At the far end of each of our four motorised slides, the lead screw needs steadying and the carriage needs a stop. One piece should do both.

Heights are from the rail's seat, lengths from the face where the carriage must stop. The rail ends 0.5 mm before that face. The screw is stainless steel, 8 mm across its thread, 28 mm up; it runs 10 mm past the face and is held only by its motor at the other end. The carriage is 32 mm wide and spans heights of 4 to 16 mm. The base plate has M4 threads 26.5 mm to each side of the centreline, 5 mm past the face. On one slide a piston passes overhead with its underside at 47.5 mm.

In normal running two of the carriages, the lifting one and the front-to-back one, are sent right up to the face, with no gap; the other two stop short. After a fault, a stalled motor can press it on with 400 × 2π × 0.36 / 2 = 450 N (torque in N mm, 2 mm lead, efficiency 0.36). No grease near the samples. Yearly need: 1,600.

The screw turns in this piece without grease, so I chose acetal, which runs dry on steel and needs no separate bush. The bore is 8.2 mm, 0.1 mm clear all round, and supports the screw over the block's full 10 mm.

The body is 32 mm wide, so the whole width of the carriage lands on it. It is 37 mm high, which leaves 4.9 mm above the bore and 10.5 mm under the piston. Ears, 6 mm thick, reach out to the M4 screws. The profile is milled, then the block is faced off and drilled.

The ears are the weak place in a stall. With the push at the carriage's mid-height, each screw pulls 450 × 10 / 5 / 2 = 450 N, and the ear's root sees 450 × 10.5 / 60 = 79 MPa, above acetal's yield of about 65 MPa. As the block leans, the contact moves down toward 4 mm, where the same sum gives 32 MPa. A full stall against the stop therefore has to be tested.

Nor may a stall become routine. Two carriages are sent right up to the face, and the 4.5 mm holes let the block sit 0.25 mm too near on its M4 screws; the motor would then press on it at every such move. Both moves must be set to end 1 mm short of the face.

CAD program (CadQuery, mm):

```python
"""End block. Steadies the lead screw and stops the carriage

The carriage stops against the face at x = -10; x = 0 is the face away from it. z = 0 is the rail's seat.
"""

import cadquery as cq

SCREW_Z = 28
EAR_HOLES = [(0, -26.5), (0, 26.5)]

width, height = 32, 37
half = width / 2

end = (
    cq.Workplane("YZ")
    .polyline([(-31, 0), (31, 0), (31, 6), (half, 6), (half, height), (-half, height), (-half, 6), (-31, 6)])
    .close()
    .extrude(-10)
)
end = end.faces(">Z").edges("|X").fillet(3)
end = (
    end.edges("|X")
    .edges(cq.selectors.BoxSelector((-11, -half - 1, 5), (1, half + 1, 7)))
    .fillet(1.7)
)

end = end.faces("<Z").workplane(origin=(-5, 0, 0)).pushPoints(EAR_HOLES).hole(4.5)
end = end.faces(">X").workplane(origin=(0, 0, SCREW_Z)).hole(8.2)

result = end
```
